Two of these, one in each flank of a small drone, keep its sliding battery in until a finger and thumb squeeze them. All sizes are from the catch's pivot, an upright post 3.1 mm across with 5.05 mm of height between its bed and the head that retains the catch. The battery's side lies 3.6 mm inward, with a groove 1.3 mm deep from 19.2 to 22.0 mm ahead; the battery enters from behind. The flank's inner face lies 2.8 mm outward, and its outer face 4.35 mm, with a window from 12.2 to 24.3 mm behind. A 4 mm spring, centred 18.25 mm behind, pushes outward from a seat 2.1 mm inward, with 4 N at 4.2 mm length and 1.8 N/mm. Stops allow 5° of swing. Allow 5 N of battery pull on each, and 200,000 pieces a year.

A rocker does the job in one piece: press the pad behind the pivot, and the hook ahead of it swings out. I mould it in ABS, 4.8 mm thick.

The hook reaches 1.1 mm into the battery's groove. Five degrees at 21.85 mm lifts it 1.9 mm, which frees it even if the battery leans to that side. Its rear is slanted, so an entering battery pushes it aside; its front is square. The pull acts inward of the pivot, so it draws the hook deeper rather than out.

The pad stands 1.65 mm proud of the panel round it, with five grooves for grip. The spring sits right behind it on a 2.9 mm peg, so the finger feels 4 N at first and 7 N at full travel. A short tail rests against the inside of the flank and sets the closed position.

Both faces are alike about the middle plane. Turned over, the same piece serves the other flank and saves a mould.

The part in CadQuery (millimetres):

```python
"""Battery catch. A rocker: the ribbed pad behind its pivot lifts the hook ahead of it out of the battery's groove. Turned over, it serves the other side.

The constants are places in the drone: x outward from its middle, y toward its nose, with the pivot at (19.1, 3). The solid's own origin is on the pivot's axis, at half the catch's thickness."""

import math
import cadquery as cq

FINE_DRAFT = math.tan(math.radians(0.6))  # bosses, ribs and bores
LEAD = 0.3  # the least lead-in of a pin or a hole
PACK_HALF = 15.5
HOOK_GROOVE, HOOK_DEPTH = (22.2, 25), 1.3
CATCH_PIVOT = (19.1, 3)
CATCH_T = 4.8
CATCH_POST = 3.1
CATCH_PAD = (-21, -9.5)
CATCH_FACE = 25.1
CATCH_RIBS = 6
CATCH_ARM = (19.1, 21.7)
HOOK_ARM = (16.4, 19)
CATCH_BACK = 21.2
CATCH_REST = 21.9
CATCH_SPRING, CATCH_SPRING_Y = dict(wire=0.4, outer=4, active_coils=3, free_length=6.45), sum(CATCH_PAD) / 2  # right behind the pad: 4 N at rest, 7 N pressed


def mitred(points, z, inset):
    """The corners of an outline, moved inward."""
    spots = [cq.Vector(x, y, z) for x, y in points]
    steps = list(zip(spots, spots[1:] + spots[:1]))
    ways = [(b - a).normalized() for a, b in steps]
    sense = math.copysign(1, sum(a.cross(b).z for a, b in steps))
    inward = [cq.Vector(-w.y, w.x, 0) * sense for w in ways]
    corners = []
    for k, spot in enumerate(spots):
        a, b = inward[k - 1], inward[k]
        corners.append(spot + (a + b) * (inset / (1 + a.dot(b))))
    return corners


def prism(points, *levels):
    """An outline raised through levels of (z, inset)."""
    rings = [mitred(points, *level) for level in levels]
    polygons = [rings[0], rings[-1]]
    for low, high in zip(rings, rings[1:]):
        for k in range(len(points)):
            polygons.append([low[k - 1], low[k], high[k], high[k - 1]])
    faces = [cq.Face.makeFromWires(cq.Wire.makePolygon(p, close=True)) for p in polygons]
    return cq.Solid.makeSolid(cq.Shell.makeShell(faces))


def peg(at, d, tip, root, draft=FINE_DRAFT):
    """A round boss, or the core pin of a hole: d across at its tip, and growing toward its root."""
    height = abs(root - tip)
    return cq.Solid.makeCone(d / 2, d / 2 + height * draft, height, cq.Vector(*at, tip), cq.Vector(0, 0, math.copysign(1, root - tip)))


def funnel(at, d, mouth, inward, size=LEAD):
    """The lead-in of a hole d across, which goes up (1) or down (-1) from its mouth."""
    return peg(at, d - 0.2, mouth + inward * (size + 0.1), mouth - inward * 0.05, 1)


(px, py), half = CATCH_PIVOT, CATCH_T / 2
hook, tip, (rear, front) = HOOK_GROOVE[1] - 0.15, PACK_HALF - HOOK_DEPTH + 0.2, CATCH_PAD
lever = [(CATCH_ARM[1], py - 1), (CATCH_ARM[1], front), (CATCH_FACE, front), (CATCH_FACE, rear + 0.3), (CATCH_REST, rear), (CATCH_REST, rear - 1.8),  # its tail rests inside the flank
         (CATCH_REST - 1.7, rear - 1.8), (CATCH_REST - 1.7, rear + 0.7), (CATCH_BACK, rear + 1.5), (CATCH_BACK, front - 1.9), (CATCH_ARM[0], front), (CATCH_ARM[0], py - 7), (px - 1.8, py - 1)]
pawl = [(HOOK_ARM[0] + 0.3, py + 1), (HOOK_ARM[0], hook - 3.6), (PACK_HALF + 0.1, hook - 2.5), (tip, hook - 0.8), (tip, hook), (HOOK_ARM[1], hook), (HOOK_ARM[1], py + 8), (px + 1.8, py + 1)]

catch = cq.Workplane("XY")
for shape in (lever, pawl):
    catch = catch.add(prism([(x - px, y - py) for x, y in shape], (-half, 0.04), (0, 0), (half, 0.04)))
for z in (-half, half):
    catch = catch.add(peg((0, 0), 5.3, z, 0))
catch = catch.combine()
for z in (-half, half):
    catch = catch.cut(cq.Workplane(obj=peg((0, 0), CATCH_POST + 0.25, 0, z)))
    catch = catch.cut(cq.Workplane(obj=funnel((0, 0), CATCH_POST + 0.3, z, -z / half)))

pitch = (CATCH_PAD[1] - CATCH_PAD[0]) / CATCH_RIBS
grooves = (
    cq.Workplane("XY", origin=(CATCH_FACE - px, sum(CATCH_PAD) / 2 - py, 0))
    .rarray(1, pitch, 1, CATCH_RIBS - 1)
    .box(0.9, 0.8, CATCH_T)
)
spigot = (
    cq.Workplane("YZ", origin=(CATCH_BACK - px - 1.2, CATCH_SPRING_Y - py, 0))
    .circle((CATCH_SPRING["outer"] - 2 * CATCH_SPRING["wire"] - 0.3) / 2)
    .extrude(1.2 + 0.5)
    .faces("<X")
    .chamfer(LEAD)
)

result = catch.cut(grooves).union(spigot)
```
